A laboratory machine has a welded steel frame and a lid that one gas strut holds open. This member joins the tops of the two right-hand posts and carries the strut's lower end.

Datum: the member's mid-length, at its top face.
- The posts are 35 mm square, with facing sides 530 mm apart. The member lies flush with their sides; its top is level with the posts' 3 mm caps.
- A round steel boss, 14 mm across and threaded M5 right through, is welded to the inward face, 70.2 mm toward the front and 20 mm below the top. A pin in a 6 mm hole locates it during welding.
- The strut pushes with up to 400 N, 13 mm inboard of that face.
- The frame is powder coated after welding.
- 300 a year.

The posts set the outside, so I take 35 mm square steel tube, sawn square to 530 mm. It welds to the posts without end plates.

The wall is 4 mm. If all 400 N acted across the tube at mid-length, bending would be 400 x 530 / 4 = 53 N m. On a section modulus of about 4,300 mm³ that is 12 MPa, so strength would allow a thinner wall. The thicker one gives the boss's weld a solid base.

The only machining is a 6 mm hole through the inward wall, 70.2 mm from the middle and 20 mm below the top. It takes the locating pin, which is an M5 screw run in through the boss: a 6 mm pin could not be drawn out through that thread. The screw has 0.5 mm of play each way, which shifts the open lid by about 0.2 degrees and does no harm. Once the pin is out, the hole and the boss's bore also vent the tube, whose ends are closed by the posts.

The part in CadQuery (millimetres):

```python
"""Strut rail."""

from math import cos, radians, sin, sqrt
import cadquery as cq

HALF_D = 300
FRAME_TOP = 1212
POST = 35
TUBE_WALL, TUBE_R = 4, 5  # the frame's common tube; other members have M4 threads in this wall, this one has none
IN_D = HALF_D - POST
LID_HINGE_Y = 304
LID_HINGE_Z = 1213.5
LID_OPEN = 68
STRUT_PIN = (-125, 10)
STRUT_FOOT_Z = 1192
STRUT_L = 365


def bar(width, r):
    """A square bar along the rail, with its long edges rounded."""
    return cq.Workplane("XY").box(width, 2 * IN_D, width).edges("|Y").fillet(r)


lid_angle = radians(LID_OPEN)
STRUT_TOP_Y = LID_HINGE_Y + STRUT_PIN[0] * cos(lid_angle) + STRUT_PIN[1] * sin(lid_angle)
STRUT_TOP_Z = LID_HINGE_Z - STRUT_PIN[0] * sin(lid_angle) + STRUT_PIN[1] * cos(lid_angle)
STRUT_FOOT_Y = STRUT_TOP_Y - sqrt(STRUT_L**2 - (STRUT_TOP_Z - STRUT_FOOT_Z) ** 2)

# Frame tube, open along its longest side.
tube = bar(POST, TUBE_R).cut(bar(POST - 2 * TUBE_WALL, TUBE_R - TUBE_WALL)).translate((0, 0, -POST / 2))

# for the pin that locates the boss while it is welded
pin_hole = (
    cq.Workplane("YZ", origin=(-POST / 2, STRUT_FOOT_Y, STRUT_FOOT_Z - FRAME_TOP))
    .circle(6 / 2)
    .extrude(TUBE_WALL)
)

result = tube.cut(pin_hole)
```
